- Closes the lower end of an upright oil filter element and seals it on the housing's outlet.
- Datum: the housing's flat seat, which supports the cap out to 150 mm diameter.
- Outlet spigot: 96 mm diameter, rising 20 mm from the seat. The element is pushed on by hand, and the joint must seal.
- Above the cap stand a steel tube, 112 mm outside and 107 mm inside, up to 1.1 mm oval, and round it a pleated pack, 113 mm inside and 149 mm outside. Both ends must be held, and every pleat end closed.
- The tube's lowest holes start 17.5 mm above its end and must stay open.
- Loads: 15 bar from outside, 26 kN down through the tube, 300 N when the element is pulled out.
- Gear oil, -20 to +90 °C. 1,500 a year, with no budget for dies.

One ring has to do two jobs: seal on a spigot and close a pleated pack. I turn it from 6061-T6, since 1,500 a year with no die money rules out pressing or casting.

An open channel, 151 mm outside and 7 mm deep, takes epoxy that closes all the pleat ends together. It leaves a 2 mm rim and a 3 mm floor. The floor can be thin because the housing's seat backs it under the tube, where the 26 kN comes down.

The hub is 105.5 mm across, so the tube has 0.75 mm a side for its ovality and weld. It stands 14 mm high, 4 mm above the rim, which gives the seal bore its length and stays below the tube's holes.

The bore is 96.2 mm. Its groove is 101.7 mm across, so a 3.53 mm O-ring is squeezed 19% on the spigot. That leaves 1.9 mm of hub behind the groove. A 2 mm lead-in at 20° guides the bore onto the spigot, but does nothing for the ring, which sits in its groove at about 94.6 mm inside. To slide on by hand without being cut, the ring needs a smooth taper on the spigot's end, down to 94 mm or less; check the housing for it.

CAD program (OpenSCAD, mm):

```openscad
// Bottom cap.

$fn = 240;

CAP_D = 155;
BOTTOM_H = 10;
EDGE = 0.5;
FLOOR = 3;
CHANNEL_D = 151;
OUTLET_SPIGOT = 96;
OUTLET_H = 14;
SPIGOT_PLAY = 0.2;
// static radial grooves, 19% squeeze
GLAND = 2.85;
GROOVE_W = 4.8;
GROOVE_AT = 6;
LEAD_H = 2;
LEAD_ANGLE = 20;
TUBE_D = 112;
TUBE_WALL = 2.5;
TUBE_PLAY = 1.5;  // over the hubs, for ovality and the weld's root
HUB_D = TUBE_D - 2 * TUBE_WALL - TUBE_PLAY;

// A diameter with both edges chamfered, as (diameter, z) from the bottom up.
function band(d, z0, z1) =
    [[d - 2 * EDGE, z0], [d, z0 + EDGE], [d, z1 - EDGE], [d - 2 * EDGE, z1]];

// A bore with a lead-in at z = 0.
function seal_bore(d, height) =
    [[d + 2 * LEAD_H * tan(LEAD_ANGLE), 0], [d, LEAD_H], [d, height - EDGE], [d + 2 * EDGE, height]];

// Half section between an outer and an inner contour, each as (diameter, z) from the bottom up.
module section(outside, inside) {
    polygon([
        for (p = outside) [p[0] / 2, p[1]],
        for (i = [len(inside) - 1 : -1 : 0]) [inside[i][0] / 2, inside[i][1]]
    ]);
}

// Half section of a ring.
module ring(outer, inner, z, height) {
    translate([inner / 2, z])
        square([(outer - inner) / 2, height]);
}

module seal_groove(spigot) {
    ring(spigot + 2 * GLAND, spigot, GROOVE_AT - GROOVE_W / 2, GROOVE_W);
}

BOTTOM_OUT = concat(
    band(CAP_D, 0, BOTTOM_H),
    [[HUB_D, BOTTOM_H], [HUB_D, OUTLET_H - EDGE], [HUB_D - 2 * EDGE, OUTLET_H]]
);
BOTTOM_IN = seal_bore(OUTLET_SPIGOT + SPIGOT_PLAY, OUTLET_H);

rotate_extrude()
    difference() {
        section(BOTTOM_OUT, BOTTOM_IN);
        seal_groove(OUTLET_SPIGOT);
        ring(CHANNEL_D, HUB_D, FLOOR, BOTTOM_H);
    }
```
